Subject: body of a flameproof 0.18 kW motor, cooled by air blown along its outside from the rear.

Measure from the shaft axis, and from the frame's middle toward the drive end. The shields seat at +57 and −57, with spigots 15 mm long and four M5 screws each, 28° above and below the horizontal. The front spigot is 85.95 across with screws at 53 radius; the rear one is 82.95, with screws at 50.5. The stator, 85.05 across and 60 long, is pressed in from the front until its rear end stands at −22.

A terminal box, 88 mm square, seats sideways at 68 from the axis, with four M5 screws on a 60 mm square. Leads pass through there in a bushing with a 17 mm collar, centred at −21 and level with the axis. A 44 x 66 rating plate, held by two 2 mm drive studs 59 mm apart along the shaft, and an M4 earth screw go outside.

It must hold 15 bar. Joints need 12.5 mm of length and at most 0.2 mm gap. 5,000 a year, with cheap tooling.

Cast iron in sand needs only patterns and cores, and 15 bar is no great load for it. At the thinnest place, the front register, the wall is 5 mm: 1.5 MPa × 43/5 = 13 MPa.

The bore steps down from front to rear: 86 mm lets the stator pass, 85 mm grips it by 0.05 mm, and 83 mm forms the shoulder it stops on. After chamfers, the spigots keep at least 13.5 mm of joint. On the neck, a 60 mm window in an 88 mm face leaves at least 14 mm to the outer edge. From the window to the box's 5.5 mm screw holes it is less, 42.4 − 30 − 2.75 = 9.7 mm, but there IEC 60079-1 asks for only 8 mm. All screw holes are blind, so none opens a way out for flame.

The mould parts through the axis and the neck. Seven fins above and seven below stand along the draw, with 1.2° draft; the side fins are formed by cores. The fins run lengthwise, with the fan's air, and reach 57 mm radius from a 48 mm body.

CAD program (build123d, mm):

```python
"""Motor frame."""

from functools import cache
from math import cos, hypot, radians, sin, sqrt, tan
from build123d import *

DIE_DRAFT = 2
SAND_STOCK = 2
LEAD_IN = 0.5
PITCH = {4: 0.7, 5: 0.8, 6: 1, 14: 1, 20: 1.5}
FRAME_X, FRAME_HALF, BODY_R, FIN_R, FIN_THICK, FIN_DRAFT = -147, 57, 48, 57, 3.6, 1.2
FIN_PITCH, FINS, SIDE_FIN_PITCH, SIDE_FINS = 11, 7, 10, 4
LUG_ANGLE, LUG_WIDE, FRONT_LUG_R, REAR_LUG_R, FRAME_TAP = 28, 11, 53, 50.5, (5, 12.5, 15)
NECK_WIDE, NECK_HIGH, CORNER = 88, 68, 8
WINDOW_D, BOX_SCREWS = 60, 60
EARTH_AT, EARTH_TAP = (-43, 41, -51), (4, 8.5, 10)
PLATE, PLATE_AT, RIVET_SPAN, RIVET = (44, 66, 1), (-5, 55, 8), 59, (2, 6)
FRONT_REGISTER, REAR_REGISTER = 86, 83  # the stator passes the first freely and stops on the second
CORE_X = -139
CORE_LONG = 60
STATOR_D = 85


def polar(r, angle):
    return r * cos(radians(angle)), r * sin(radians(angle))


def four(circle, start=45):
    return [polar(circle / 2, start + 90 * k) for k in range(4)]


def square(side):
    return four(side * sqrt(2))


def lean(length, draft=DIE_DRAFT):
    return length * tan(radians(draft))


def mirrored(angle):
    return angle, 180 - angle, 180 + angle, -angle


LUG_ANGLES = mirrored(LUG_ANGLE)
RIVETS = [(-FIN_PITCH, PLATE_AT[1], PLATE_AT[2] + s * RIVET_SPAN / 2) for s in (1, -1)]


def outline(points):
    """A face through points (u, v), or (u, v, radius) for a rounded corner."""
    with BuildSketch() as sketch:
        with BuildLine():
            Polyline([p[:2] for p in points], close=True)
        make_face()
        for u, v, radius in (p for p in points if len(p) == 3):
            fillet(sketch.vertices().sort_by_distance((u, v, 0))[0], radius)
    return sketch.sketch


def turned(points):
    """An outline (r, z) revolved about z."""
    section = outline(points)
    with BuildPart() as body:
        with BuildSketch(Plane.XZ):
            add(section)
        revolve(axis=Axis.Z)
    return body.part


def round_bar(points):
    """All that lies between a contour (r, z) and the axis."""
    return turned([(0, points[0][1]), *points, (0, points[-1][1])])


def ring(bore, outside, high, z=0):
    return turned([(bore / 2, z), (outside / 2, z), (outside / 2, z + high), (bore / 2, z + high)])


def blind(d, deep):
    """A drilled hole below z = 0, with its point."""
    return turned([(0, 0), (d / 2, 0), (d / 2, -deep), (0, -deep - lean(d / 2, 20))])


def tapped(d, thread, deep):
    return blind(d - PITCH[d], deep) + ring(0, d, -thread)


def cut(tool, places, plane=Plane.XY):
    add([plane * Pos(*place) * tool for place in places], mode=Mode.SUBTRACT)


NECK_FACE = Plane((-NECK_HIGH, 0, 0), x_dir=(0, 0, 1), z_dir=(-1, 0, 0))


def lugs(r, grow=0):
    """Four round-ended lugs for screws at a radius."""
    with BuildSketch() as sketch:
        for angle in LUG_ANGLES[:2]:
            SlotCenterToCenter(2 * r, LUG_WIDE + 2 * grow, rotation=angle)
    return sketch.sketch


@cache
def frame_body():
    """The outside of the frame as cast; it is parted through its axis and its neck."""
    end, half, tip, root = FRAME_HALF + SAND_STOCK, NECK_WIDE / 2, FIN_THICK / 2, FIN_PITCH * (FINS // 2)
    ridge, face, pad = lean(half, FIN_DRAFT), -NECK_HIGH - SAND_STOCK, EARTH_AT[1] + SAND_STOCK
    ribs = lugs(FRONT_LUG_R)
    neck = outline([(half, half, CORNER), (-half, half, CORNER), (-half - ridge, 0), (-half, -half, CORNER), (half, -half, CORNER), (half + ridge, 0)])
    earth = outline([(-root, pad), (EARTH_AT[0] - 6.5, pad, 1), (EARTH_AT[0] - 7, 26), (-root, 26)])
    with BuildPart() as body:
        with BuildSketch() as section:
            Circle(BODY_R)
            for count, pitch, turn in ((FINS, FIN_PITCH, 0), (SIDE_FINS, SIDE_FIN_PITCH, 90)):
                for off in (pitch * (k - (count - 1) / 2) for k in range(count)):
                    high = sqrt(FIN_R ** 2 - off ** 2)
                    foot = tip + lean(high, FIN_DRAFT)
                    add(outline([(off + foot, 0), (off + tip, high, 1.6), (off - tip, high, 1.6), (off - foot, 0), (off - tip, -high, 1.6), (off + tip, -high, 1.6)]),
                        rotation=turn)
            fillet(section.vertices().filter_by(lambda p: hypot(p.X, p.Y) < BODY_R + 0.01), 2)
        extrude(amount=end + 2, both=True)
        add(turned([(0, end + 2), (BODY_R + 0.1, end + 2), (BODY_R + 0.1, FRAME_HALF - 0.5), (FIN_R + 1, FRAME_HALF - 1.5, 9),
                    (FIN_R + 1, 1.5 - FRAME_HALF, 5), (BODY_R + 0.1, 0.5 - FRAME_HALF), (BODY_R + 0.1, -end - 2), (0, -end - 2)]), mode=Mode.INTERSECT)
        extrude(ribs, end + 2, both=True)
        extrude(Plane.YZ.offset(-root) * neck.rotate(Axis.Z, 90), -face - root + 2, dir=(-1, 0, 0))
        extrude(Plane.XY.offset(CORNER - half - 1) * earth, FRAME_HALF, dir=(0, 0, -1))  # pad for the earth screw
        add([Pos(at) * Rot(-90, 0, 0) * round_bar([(4, -12), (3.5, 1)]) for at in RIVETS])  # bosses for the drive studs
        with BuildPart(mode=Mode.INTERSECT):  # draft on the stock
            for y, more in ((-FIN_R - 1, 0), (0, lean(FIN_R, FIN_DRAFT)), (FIN_R + 1, 0)):
                with BuildSketch(Plane.XZ.offset(y)):
                    Rectangle(2 * (more - face), 2 * (end + more))
            loft(ruled=True)
    return body.part


STATOR_STOP = CORE_X - CORE_LONG / 2 - FRAME_X
FRAME_BORE = [(FRONT_REGISTER / 2 + LEAD_IN, FRAME_HALF), (FRONT_REGISTER / 2, FRAME_HALF - LEAD_IN), (FRONT_REGISTER / 2, STATOR_STOP + CORE_LONG + 3),
              (STATOR_D / 2, STATOR_STOP + CORE_LONG + 1), (STATOR_D / 2, STATOR_STOP), (REAR_REGISTER / 2, STATOR_STOP), (REAR_REGISTER / 2, 1 - FRAME_HALF),
              (REAR_REGISTER / 2 + 1, -FRAME_HALF)]

body = frame_body()
with BuildPart() as frame:
    add(body)
    add(round_bar(FRAME_BORE), mode=Mode.SUBTRACT)
    add(NECK_FACE * (ring(0, WINDOW_D, -NECK_HIGH) + ring(0, 2 * NECK_WIDE, 5)), mode=Mode.SUBTRACT)
    for plane, r in ((Plane.XY, FRONT_LUG_R), (-Plane.XY, REAR_LUG_R)):
        add(plane * ring(0, 3 * FIN_R, 5, FRAME_HALF), mode=Mode.SUBTRACT)
        cut(tapped(*FRAME_TAP), [polar(r, angle) for angle in LUG_ANGLES], plane.offset(FRAME_HALF))
    cut(tapped(*FRAME_TAP), square(BOX_SCREWS), NECK_FACE)
    with Locations(PLATE_AT):  # seat for the rating plate
        Box(PLATE[0], 5, PLATE[1] + 2, align=(Align.CENTER, Align.MIN, Align.CENTER), mode=Mode.SUBTRACT)
    cut(Rot(-90, 0, 0) * blind(RIVET[0], RIVET[1] + 1), RIVETS)
    cut(Rot(-90, 0, 0) * (tapped(*EARTH_TAP) + ring(0, 10, 5)), [EARTH_AT])

result = frame.part
```
